Seal the joint between a servo motor's plastic rear cover and its metal bracket to IP55, in oil mist at up to 100 °C.

Both faces are flat. Metal sleeves in the cover hold them 1.15 mm apart when the screws are tight. From the motor's axis, the outline is an 80 mm square. Each corner is cut back to lines 25 mm from both centre lines, with a 7 mm radius in the inner corner. The cover's rim is about 2 mm wide and follows that outline, passing inside the screws. At (0, 40) the rim has a gap 9.6 mm wide, filled by the encoder lead's rubber grommet, whose foot is flush with the rim. The bracket's face is cut back round four other screws' heads, to 4 mm from their centres at (21, 35.5) and its quarter turns.

A round step on the bracket, 70 mm across and 2.5 mm high, fills the middle. The four sleeves are 4.5 mm across, at (-21, 35.5) and its quarter turns. The cover may come off for service. 20,000 a year.

The sleeves fix the gap, so the sheet's thickness sets the squeeze. At 1.5 mm it is pressed by 0.35 mm, or 23%: enough to seal with a 60 Shore rubber, and light enough for a plastic rim between screws. Under the grommet, rubber presses on rubber and the two share the squeeze, so the gasket takes less than 0.35 mm there. That is the first place to look for water in the IP55 test.

Oil and 100 °C lead to FKM. The part is flat, so it is cut from sheet on a steel-rule die and needs no mould.

The 70.2 mm bore drops over the bracket's step, which centres the gasket while the cover goes on. It can still turn, and the notches clear the sleeves by only 0.55 mm, so they are lined up with the bracket's screw holes first. The outside follows the joint's outline. At the sleeves it has notches 5.6 mm across, open to the outside, so the metal ends reach the bracket and the seal runs unbroken inside them. The narrowest band is about 3.2 mm, at the cut-back corners. Rim and bracket grip about 1.8 mm of the band's width there, and as much beside the bracket's four screw heads.

The model, in FreeCAD:

```python
"""Cover gasket."""

import math
import FreeCAD as App
import Part
from FreeCAD import Vector

FRAME = 80
RELIEF, RELIEF_R, EDGE_R = 25, 7, 1.5  # the corner reliefs clear the mounting bolts
NOTCH_U, NOTCH_V = 21, 35.5  # screw places beside the reliefs
PLATFORM_D = 70
GASKET_NOTCH_D = 5.6
GASKET_BORE = PLATFORM_D + 0.2
GASKET_T = 1.5


def polar(radius, angle):
    return Vector(radius * math.cos(math.radians(angle)), radius * math.sin(math.radians(angle)), 0)


def line(start, end):
    return Part.LineSegment(start, end).toShape()


def arc(centre, radius, start, end):
    points = [centre + polar(radius, angle) for angle in (start, (start + end) / 2, end)]
    return Part.Arc(*points).toShape()


def gasket_outline():
    """The square with its corner reliefs, scalloped at the screw places."""
    half = FRAME / 2
    notch_r = GASKET_NOTCH_D / 2
    notch_x = -NOTCH_U + notch_r
    notch_y = NOTCH_V - notch_r
    relief_c = RELIEF + RELIEF_R

    # one corner relief, the side after it and the notch at that side's end
    quarter = [
        line(Vector(notch_y, RELIEF, 0), Vector(relief_c, RELIEF, 0)),
        arc(Vector(relief_c, relief_c, 0), RELIEF_R, 270, 180),
        line(Vector(RELIEF, relief_c, 0), Vector(RELIEF, half - EDGE_R, 0)),
        arc(Vector(RELIEF - EDGE_R, half - EDGE_R, 0), EDGE_R, 0, 90),
        line(Vector(RELIEF - EDGE_R, half, 0), Vector(notch_x, half, 0)),
        line(Vector(notch_x, half, 0), Vector(notch_x, NOTCH_V, 0)),
        arc(Vector(-NOTCH_U, NOTCH_V, 0), notch_r, 0, -90),
        line(Vector(-NOTCH_U, notch_y, 0), Vector(-RELIEF, notch_y, 0)),
    ]
    edges = [e.rotated(Vector(0, 0, 0), Vector(0, 0, 1), angle) for angle in range(0, 360, 90) for e in quarter]
    return Part.Face(Part.Wire(edges))


gasket = gasket_outline().extrude(Vector(0, 0, GASKET_T))
bore = Part.makeCylinder(GASKET_BORE / 2, GASKET_T + 2, Vector(0, 0, -1))

result = gasket.cut(bore)
Part.show(result)
```
